This slide carries a row of suction nozzles up and down by 33 mm, at 0.4 m/s, many times a minute. It sits on two miniature size 12 rail carriages side by side, 38 mm apart, each with four M3 threads on a 20 mm square and 3.5 mm deep.

Take the carriages' centre height and mounting face as datum. Two arms, 67 mm apart inside, grip the slide's sides. Each has M4 screws 18 mm below and 40 mm above the datum and a 4 mm dowel 25 mm above it, all 6 mm in front of the face. The arms bring a drive force of up to 1,080 N, acting 28 mm in front of the face. Buffered stop pins catch the slide itself; with the slide at the top of its stroke, their near sides lie 58 mm below and 57 mm above the datum. 240 a year.

Every gram is lifted in each cycle, so the slide is 6061, milled from bar: 67 × 82 × 11 mm, about 0.16 kg. In steel it would be nearly three times that.

The stops are 115 mm apart and the stroke is 33 mm, which leaves 82 mm for the height. The plain top and bottom edges then serve as stop faces, and no separate striker is needed.

Eight M3 screws hold the carriages. Their heads are sunk 4 mm, so nothing stands out toward the drive, and 7 mm of metal stays under them. An M3 × 10 then reaches 3 mm into threads that are 3.5 mm deep.

Each side has two M4 threads, 12 mm deep, and a reamed dowel hole of 3.99 mm. The dowel is a press fit here, so the arm comes off and goes back at the same height.

CAD program (FreeCAD, mm):

```python
"""Lift slide. The carriages' centre height is at z = 1010 and their mounting face at y = -12; the drive lies in front, toward -y."""

import math

import FreeCAD as App
import Part
from FreeCAD import Vector

CLEAR = {3: 3.4, 4: 4.5, 5: 5.5, 6: 6.6, 8: 9, 10: 11, 12: 13.5}  # ISO 273 clearance holes
SINK = {3: 6.5, 4: 8.5, 5: 9.5, 6: 11, 8: 14.5}  # counterbores for ISO 4762 heads


def grid(us, vs):
    return [(u, v) for u in us for v in vs]


def both(size):
    return (-size, size)


CARRIAGES = {12: (13, 3, 27, 45.4, 32.4, 20, 20, 3.5), 20: (30, 4.6, 44, 77.5, 50.5, 36, 32, 6), 25: (40, 5.5, 48, 84, 58, 35, 35, 8)}
LIFT_RAIL_X = 19
LIFT_BLOCK_Z = 1010
SLIDE_HALF = 33.5
SLIDE_Y = (-23, -12)
SLIDE_Z = (985, 1067)
LIFT_ARM_SCREWS = ((-18, 992), (-18, 1050), (-32, 1044), (-48, 1044))
ARM_DOWEL = 4
ARM_DOWEL_AT = (-18, 1035)


def point(axis, level, spot=(0, 0)):
    k = "xyz".index(axis)
    return Vector(*spot[:k], level, *spot[k:])


def slab(xs, ys, zs):
    return Part.makeBox(xs[1] - xs[0], ys[1] - ys[0], zs[1] - zs[0], Vector(xs[0], ys[0], zs[0]))


def bore(axis, d, span, spots):
    length = span[1] - span[0]
    return [Part.makeCylinder(d / 2, abs(length), point(axis, span[0], s), point(axis, length)) for s in spots]


def counterbore(axis, screw, span, depth, spots):
    """A clearance hole through the span, sunk for the head at the span's first end."""
    head = (span[0], span[0] + math.copysign(depth, span[1] - span[0]))
    return bore(axis, CLEAR[screw], span, spots) + bore(axis, SINK[screw], head, spots)


def drill_point(axis, d, span, spots):
    """The cone at the floor of a blind hole, at the span's second end."""
    inward = point(axis, span[1] - span[0])
    return [Part.makeCone(d / 2, 0, 0.3 * d, point(axis, span[1], s), inward) for s in spots]


def carriage_holes(size):
    return grid(both(CARRIAGES[size][5] / 2), both(CARRIAGES[size][6] / 2))


LIFT_BLOCK_SCREWS = [(x + v, LIFT_BLOCK_Z + u) for x in both(LIFT_RAIL_X) for u, v in carriage_holes(12)]
ARM_DOWEL_FITS = (ARM_DOWEL - 0.01, ARM_DOWEL + 0.02)  # tight in the slide, sliding in the arm


def make_lift_slide():
    slide = slab(both(SLIDE_HALF), SLIDE_Y, SLIDE_Z)
    holes = counterbore("y", 3, SLIDE_Y, 4, LIFT_BLOCK_SCREWS)
    for s in (-1, 1):
        holes += bore("x", 4, (s * SLIDE_HALF, s * (SLIDE_HALF - 12)), LIFT_ARM_SCREWS[:2])
        dowel_span = (s * SLIDE_HALF, s * (SLIDE_HALF - 10))
        holes += bore("x", ARM_DOWEL_FITS[0], dowel_span, [ARM_DOWEL_AT])  # reamed
        holes += drill_point("x", ARM_DOWEL_FITS[0], dowel_span, [ARM_DOWEL_AT])
    for hole in holes:
        slide = slide.cut(hole)
    return slide.removeSplitter()


result = make_lift_slide()
Part.show(result)
```
